Between a robot's tilting wrist and its bought three-jaw gripper goes one mounting piece, 60 a year. The gripper is 150 mm across and, from its centre, has three M8 screws on a 130 mm circle at 30, 150 and 270 degrees that reach 10 mm past its back, two 5 mm dowel holes 62 mm left and right, two air fittings 18.5 mm over their corners at 45 mm left and right and 35 mm down, and a switch lead 45 mm down; behind, two steel levers 15 mm thick and 28 mm apart reach from the top edge to 40 mm below the centre. A 26 kg casting at the finger tips, 132 mm ahead, pulls down with 335 N while hot agent drips over everything.

The casting tips the gripper with 335 × 0.132 = 44 N m. With the lower edge as pivot, the two upper screws see about 44,000/(2 × 107) = 0.2 kN each, so thickness follows from the thread: 12 mm takes the screws' 10 mm.

It is a laser-cut S235 disc, 150 mm across like the gripper, and the levers are welded to its back. The welds bow it, so it is cut from 15 mm plate and its front is then milled flat, down to 12 mm. Threads and dowel holes are made after that, since welding would move them.

Two 20 mm holes let the air fittings pass through with their hexagons. Their inner edges lie 35 mm from the middle, 6 mm outside the levers. A 14 mm hole between the levers' planes passes the switch lead. The dowels fix the gripper's angle, so a replacement goes back with its jaws in the same place.

The model, in CadQuery:

```python
"""Gripper plate, lying on its back: the gripper sits on its top face, and the brief's down is -Y."""

import math
import cadquery as cq


def grid(xs, ys):
    return [(x, y) for x in xs for y in ys]


def pair(half, middle=0):
    return (middle - half, middle + half)


def polar(r, degrees):
    return (r * cos(degrees), r * sin(degrees))


def ring(d, count, first):
    return [polar(d / 2, first + 360 * k / count) for k in range(count)]


def sin(degrees):
    return math.sin(math.radians(degrees))


def cos(degrees):
    return math.cos(math.radians(degrees))


DOWEL = 5
GRIPPER_D = 150
GRIPPER_PLATE_T = 12
GRIPPER_SCREWS = ring(130, 3, 30)
GRIPPER_DOWELS, GRIPPER_PORTS, GRIPPER_LEAD = grid(pair(62), [0]), grid(pair(45), [-35]), -45

plate = (
    cq.Workplane("XY")
    .circle(GRIPPER_D / 2)
    .extrude(GRIPPER_PLATE_T)
    .faces(">Z")
    .workplane(origin=(0, 0, GRIPPER_PLATE_T))
    .pushPoints(GRIPPER_SCREWS)
    .hole(8)
    .pushPoints(GRIPPER_DOWELS)
    .hole(DOWEL)
    .pushPoints(GRIPPER_PORTS)
    .hole(20)
    .pushPoints([(0, GRIPPER_LEAD)])
    .hole(14)
)

result = plate
```
